The housing carries a turning sleeve and a sliding rack, and bolts to an analyser. Datum: sleeve axis in the top face; x right, y back, depths down.

- Sleeve: two flanged bushes, 28 mm, flange 35 × 1.5, flush at depths 0 and 42. Below them a 40 mm pulley, to depth 64.
- Rack guide at x 33: 14.9 mm, 64 long, foot flange 19 × 17 × 1.5.
- Pinion, 38 mm: axis along x at y −22.3, depth 31.5; enters from the right.
- Bracket on x 52 and depth 64: M5 screws at y 19, depths 12 and 51, and from below at x 27, y 20. Motor nuts behind it at y 1.3, depths 8 and 55.
- Analyser wall at y 26: M4 screws at x −22.25 and 20.25, depths 11 and 33; 4 mm pins at depth 22.

Belt pull 80 N, rack push 40 N, M4 preload 1.9 kN. Wiped with alcohol. 1,700 a year.

Two parallel bores matter most here: the sleeve's and the rack guide's, 33 mm apart. Milling from stress-relieved acetal plate lets both be bored in one set-up. Sections this thick would sink in a mould, and acetal needs no coating against alcohol.

The block is 80 × 46 mm and 42 mm deep at the sleeve. Only the rack column goes down to 64 mm, with a 4 mm wall behind the pulley; both leave the pulley 2 mm.

A window from depth 10 to 53.5 lets the pinion in and leaves a closed ring round the guide above and below. A channel 9 mm deep gives a spanner access to the motor's nuts.

Acetal creeps under 1.9 kN, so the M4 holes are 6.3 mm seats for pressed steel tubes, under 8 mm recesses. The bracket's holes take headed inserts. M2.5 threads round each bush seat hold washers that keep the bushes in. A slot 17.2 mm wide clocks the guide's flange.

The model, in build123d:

```python
"""Housing. Origin: the sleeve's axis in the top face."""

import math
from build123d import *

RACK_X = 33
LEAD_IN = 0.5
EDGE = 0.3
PITCH = {1.6: 0.35, 2: 0.4, 2.5: 0.45, 4: 0.7, 5: 0.8}
INSERT_D = 6.4
INSERT_HEAD_T = 1.1
SLEEVE_BUSH = (25, 28, 16.5, 35, 1.5)
LEFT, RIGHT, CORNER = -28, 52, 1.5
FRONT, BACK = -20, 26
BLOCK_H, HOUSING_H = 42, 64
COLUMN_LEFT, COLUMN_RIGHT = 22, 43
COLUMN_FRONT = -15
APRON_LEFT, APRON_FRONT, APRON_R = -14, 22, 6  # wall behind the pulley
WINDOW_LEFT, WINDOW_TOP, WINDOW_BOTTOM = 25, 10, 53.5
WINDOW_FLOOR, WINDOW_R = 4.5, 3.5
NUT_ROOM_FRONT, NUT_ROOM_BACK = -10, 12  # a spanner reaches the lift motor's rear nuts from above and below
MOUNT_X, MOUNT_PITCH_X, MOUNT_PITCH_Z, MOUNT_DEPTH = -1, 42.5, 22, 22
MOUNT_RECESS_D = 8  # DIN 974-1 counterbore for M4
MOUNT_RECESS_L, MOUNT_SEAT_D = 4.5, 6.3
DOWEL_D, DOWEL_L, DOWEL_DRILL, DOWEL_DRILL_L = 4, 8, 3.8, 9  # H7, in the back face
FLANGE_RECESS_D = 35.2
KEEPER_X = 16  # screws that keep the sleeve bushes in
KEEPER_Y = 12.5
KEEPER_SCREW = 2.5
KEEPER_THREAD_L = 6
FIX_Y, FIX_DEPTHS, FOOT_FIX_X, FOOT_FIX_Y = 19, (12, 51), 27, 20  # bracket screws: two in the side, one in the foot
FIX_HOLE_L = 14.5
INSERT_RECESS_D = 8
GUIDE_SEAT_D = 15
GUIDE_FLANGE_T = 1.5
GUIDE_SLOT_W = 17.2
MOUNT_POINTS = [(MOUNT_X + i * MOUNT_PITCH_X / 2, -MOUNT_DEPTH + k * MOUNT_PITCH_Z / 2) for i in (-1, 1) for k in (-1, 1)]
DOWEL_POINTS = [(MOUNT_X + i * MOUNT_PITCH_X / 2, -MOUNT_DEPTH) for i in (-1, 1)]
KEEPER_POINTS = [(i * KEEPER_X, k * KEEPER_Y) for i, k in ((1, 1), (-1, 1), (-1, -1), (1, -1))]
HANGING = (Align.CENTER, Align.CENTER, Align.MAX)
FLIP = Rot(180, 0, 0)
FIXINGS = [*[Plane.YZ.offset(RIGHT).location * Pos(FIX_Y, -depth) for depth in FIX_DEPTHS], Pos(FOOT_FIX_X, FOOT_FIX_Y, -HOUSING_H) * FLIP]


def circles(part, diameter):
    """The circular edges of that diameter."""
    return part.edges().filter_by(GeomType.CIRCLE).filter_by(lambda e: abs(2 * e.radius - diameter) < 0.001)


def rims(part, diameter, end):
    """The lowest (0) or highest (-1) circular edges of that diameter."""
    return circles(part, diameter).group_by(Axis.Z)[end]


def drilled_depth(d, thread_l):
    return thread_l + 3 * PITCH[d]


def tapped_holes(d, thread_l):
    """Blind tapped holes, down from the current locations."""
    Cylinder(d / 2, thread_l, align=HANGING, mode=Mode.SUBTRACT)
    Cylinder((d - PITCH[d]) / 2, drilled_depth(d, thread_l), align=HANGING, mode=Mode.SUBTRACT)


def corners_at(sketch, *points):
    return [v for v in sketch.vertices() if any(math.dist((v.X, v.Y), p) < 0.01 for p in points)]


top, underside = Plane.XY, Plane((0, 0, -BLOCK_H), x_dir=(1, 0, 0), z_dir=(0, 0, -1))
with BuildPart() as housing:
    with BuildSketch() as plan:
        with Locations((LEFT, FRONT)):
            Rectangle(RIGHT - LEFT, BACK - FRONT, align=Align.MIN)
        chamfer(plan.vertices().group_by(Axis.X)[0], CORNER)
    extrude(amount=-BLOCK_H)
    # rack column, and the apron behind the pulley
    with BuildSketch(Plane.XY.offset(-HOUSING_H)) as leg:
        Polygon((COLUMN_LEFT, COLUMN_FRONT), (RIGHT, COLUMN_FRONT), (RIGHT, BACK), (APRON_LEFT, BACK),
                (APRON_LEFT, APRON_FRONT), (COLUMN_LEFT, APRON_FRONT), align=None)
        fillet(corners_at(leg, (COLUMN_LEFT, APRON_FRONT)), APRON_R)
    extrude(amount=HOUSING_H - BLOCK_H)
    # seats of the sleeve bushes (H7), with the screws that keep them
    Cylinder(SLEEVE_BUSH[1] / 2, BLOCK_H, align=HANGING, mode=Mode.SUBTRACT)
    for face in (top, underside):
        with Locations(face):
            Cylinder(FLANGE_RECESS_D / 2, SLEEVE_BUSH[4], align=HANGING, mode=Mode.SUBTRACT)
            with Locations(*KEEPER_POINTS):
                tapped_holes(KEEPER_SCREW, KEEPER_THREAD_L)
    chamfer(circles(housing, SLEEVE_BUSH[1]), LEAD_IN)
    # seat of the rack guide, and the slot that clocks its flange
    with Locations((RACK_X, 0)):
        Cylinder(GUIDE_SEAT_D / 2, HOUSING_H, align=HANGING, mode=Mode.SUBTRACT)
    with Locations((COLUMN_LEFT, 0, -HOUSING_H)):
        Box(RIGHT - COLUMN_LEFT, GUIDE_SLOT_W, GUIDE_FLANGE_T, align=(Align.MIN, Align.CENTER, Align.MIN), mode=Mode.SUBTRACT)
    chamfer(rims(housing, GUIDE_SEAT_D, 0), LEAD_IN)
    # window for the pinion
    with BuildSketch(Plane.YZ.offset(RIGHT)):
        with Locations((WINDOW_FLOOR, -WINDOW_TOP)):
            RectangleRounded(BACK - FRONT, WINDOW_BOTTOM - WINDOW_TOP, WINDOW_R, align=Align.MAX)
    extrude(amount=WINDOW_LEFT - RIGHT, mode=Mode.SUBTRACT)
    # room for the lift motor's rear nuts
    with BuildSketch(Plane.YZ.offset(RIGHT)):
        with Locations((NUT_ROOM_BACK, 0)):
            Rectangle(NUT_ROOM_BACK - NUT_ROOM_FRONT, HOUSING_H, align=Align.MAX)
        with Locations((0, -WINDOW_TOP)):
            Rectangle(-FRONT, HOUSING_H, align=Align.MAX)
    extrude(amount=COLUMN_RIGHT - RIGHT, mode=Mode.SUBTRACT)
    # seats of the mounting tubes, which go in from the back, and holes for the host's pins
    with Locations(Plane.XZ.offset(-FRONT)):
        with Locations(*MOUNT_POINTS):
            CounterBoreHole(MOUNT_SEAT_D / 2, MOUNT_RECESS_D / 2, MOUNT_RECESS_L, BACK - FRONT)
    with Locations(*[Plane.XZ.offset(-BACK).location * Pos(x, z) * FLIP for x, z in DOWEL_POINTS]):
        CounterBoreHole(DOWEL_DRILL / 2, DOWEL_D / 2, DOWEL_L, DOWEL_DRILL_L)
    chamfer((circles(housing, MOUNT_SEAT_D) + circles(housing, DOWEL_D)).group_by(Axis.Y)[-1], EDGE)
    # inserts for the bracket's screws
    with Locations(*FIXINGS):
        CounterBoreHole(INSERT_D / 2, INSERT_RECESS_D / 2, INSERT_HEAD_T, FIX_HOLE_L)

result = housing.part
```
